Corner post of a furnace's frame, 20 a year. Heights are from its foot, which stands on a base rail.

- **Rails, all 40 mm square steel tube:** two meet its right side and two its front side, centred at 430 and 979.5 mm. One meets its left side at 118 mm.
- **End panel on the left face:** M5 screws at 295, 615 and 935 mm.
- **Rear panels on the rear face:** M5 screws at 35 and 385 mm for the lower one, and at 475, 705 and 935 mm for the upper one.
- All screws lie 20 mm from the post's rear left edge. The rear panels come off for service, and no hand reaches behind the screws.
- **Roof:** its underside is at 999.5 mm. The fold along its rear edge has an inside radius of 1.5 mm.
- **Load:** a quarter of the 82 kg heater and tube, about 200 N, plus roof and panels.
- Indoors, dry.

This post joins six rails and takes the screws of three panels. It is S235 square tube, 40 × 40 × 3 mm, sawn, drilled and tapped, then welded into the frame and powder coated with it. At 40 mm its faces are flush with the rails, so the panels lie flat.

The load doesn't decide the wall: 200 N on more than 400 mm² is under 1 MPa. The threads do. Nuts can't be reached inside a closed tube, so the eight M5 holes are tapped straight into the wall, and 3 mm at a pitch of 0.8 mm gives nearly four turns. Three holes are in the left face and five in the rear face, all on the faces' centre lines.

The post is 998 mm long, which ends it 1.5 mm below the roof's underside. A sawn end has a sharp edge, and at full height that edge would foul the radius in the roof's fold.

CAD program (FreeCAD, mm):

```python
"""Rear left post.

It lies along x with its middle at the origin: its foot is at x = -499, its left face looks to +z and its rear face to +y.
The screws' places are given as in the furnace, with z from the floor, which is 345 below the post's foot.
"""

import FreeCAD as App
import Part
from FreeCAD import Vector

LEFT = Vector(-1, 0, 0)
BACK = Vector(0, 1, 0)
DEPTH = 508
CABINET_H = 1041
FOOT_H, STAND_H = 51, 254
STAND_TOP = FOOT_H + STAND_H
ROOF = STAND_TOP + CABINET_H
FACE = DEPTH / 2
SKIN = 1.5
BAR = 40
BAR_R = 4
FRAME_WALL = 3
RAIL_Y = FACE - BAR / 2
POST_X = BAR / 2
BASE_TOP, FRAME_TOP = STAND_TOP + BAR, ROOF - SKIN
POST_L = FRAME_TOP - BASE_TOP - SKIN


def spread(first, last, count):
    return [first + (last - first) * k / (count - 1) for k in range(count)]


UPRIGHT = App.Rotation(Vector(0, 1, 0), -90)
POST_AT = App.Placement(Vector(POST_X, RAIL_Y, BASE_TOP + POST_L / 2), UPRIGHT)
END_SEATS = [Vector(-SKIN, RAIL_Y, z) for z in spread(640, 1280, 3)]
UPPER_REAR_SEATS = [Vector(POST_X, FACE + SKIN, z) for z in spread(820, 1280, 3)]
LOWER_REAR_SEATS = [Vector(POST_X, FACE + SKIN, z) for z in (380, 730)]


def drill(place, seats, way, d, depth=12):
    """Holes under the screws, in the piece that stands at this place. Tapped holes have the thread's diameter."""
    to_piece = place.inverse()
    inward = to_piece.Rotation.multVec(way * -1)
    return [Part.makeCylinder(d / 2, depth, to_piece.multVec(seat), inward) for seat in seats]


def rounded_bar(length, size, radius):
    """Square bar along x, centred, with round long edges."""
    bar = Part.makeBox(length, size, size, Vector(-length / 2, -size / 2, -size / 2))
    return bar.makeFillet(radius, [e for e in bar.Edges if e.BoundBox.XLength > length / 2])


def square_tube(length, wall):
    """Square tube along x."""
    outside = rounded_bar(length, BAR, BAR_R)
    return outside.cut(rounded_bar(length, BAR - 2 * wall, BAR_R - wall))


def make_rear_left_post():
    holes = drill(POST_AT, END_SEATS, LEFT, 5, 20)
    holes += drill(POST_AT, UPPER_REAR_SEATS + LOWER_REAR_SEATS, BACK, 5, 20)
    return square_tube(POST_L, FRAME_WALL).cut(holes)


result = make_rear_left_post()
Part.show(result)
```
